A cast-iron rocker in a beading machine swings through 2 degrees on two fixed steel pins, one from each side. Each pin is 29.97 mm in diameter and needs a bearing in the rocker.

Work from the rocker's side face. The seat is a 36 mm bore, 18 mm deep before it opens into another bearing's seat. The pin reaches 15 mm in. Outside, a milled steel face 56 mm square stands 3 mm off, and the rocker must be guided sideways between two such faces with about 0.1 mm of play a side.

Expect 8 kN across the pin and, at full drive torque, up to 19 kN sideways against the milled face. Grease comes through the pin and has to get past the bearing's inner end. Scale and dust are about. Quantity: 120 a year.

Slow rocking under load, with grease and some dirt, suits a plain bronze bush. It is turned from CuSn12 bar in one piece with its flange, because the pin's load and the side thrust meet at the same place.

The sleeve goes 15 mm into the rocker, as far as the pin reaches, and leaves 3 mm free for grease at its inner end. With the flange's bore counted, 8 kN makes about 17 MPa.

The flange is 2.9 mm thick, which leaves 0.1 mm to the milled face. At 46 mm across it stays within the 56 mm face, and 19 kN on its 856 mm² makes 22 MPa.

The outside is 36.05 mm for a press fit. Pressing closes the bore, so it is turned to 30.07 mm and ends near 30.03 mm, with 0.06 mm of play on the pin. A chamfer at the inner end leads the bush into its seat.

CAD program (OpenSCAD, mm):

```openscad
// Pivot bush.

$fn = 96;

HEAD_W = 150;
SIDE_T = 15;
HEAD_GAP = HEAD_W - 2 * SIDE_T;
PIVOT_FACE_DEPTH = 1;
PIVOT_GAP = HEAD_GAP + 2 * PIVOT_FACE_DEPTH;
RUN = 0.06;
SLIP = 0.03;
ROCKER_W = 116;
SIDE_PLAY = 0.1;
PIVOT_PIN = 30;
PIVOT_PRESS = 0.05;
SEAT_GIVE = 0.01;  // a seat gives so much; the rest of a press fit closes the bush's bore
PIVOT_SEAT = 36;
PIVOT_BUSH_L = 15;
PIVOT_FLANGE = [46, (PIVOT_GAP - ROCKER_W) / 2 - SIDE_PLAY];
LEAD_IN = 0.7;  // the chamfer by which a bush is pressed in
LEAD_IN_L = 1.5;

// A round piece from half its section, through [diameter, z].
module turned(points) {
    rotate_extrude()
        polygon([for (p = points) [p[0] / 2, p[1]]]);
}

bore = PIVOT_PIN + RUN - SLIP;
seat = PIVOT_SEAT;
length = PIVOT_BUSH_L;
flange = PIVOT_FLANGE;
press = PIVOT_PRESS;

inside = bore + press - SEAT_GIVE;
outside = seat + press;
start = -flange[1];

turned([
    [bore + 2, start],
    [flange[0], start],
    [flange[0], 0],
    [outside, 0],
    [outside, length - LEAD_IN_L],
    [outside - 2 * LEAD_IN, length],
    [bore + 2, length],
    [inside, length - 1],
    [inside, start + 1]
]);
```
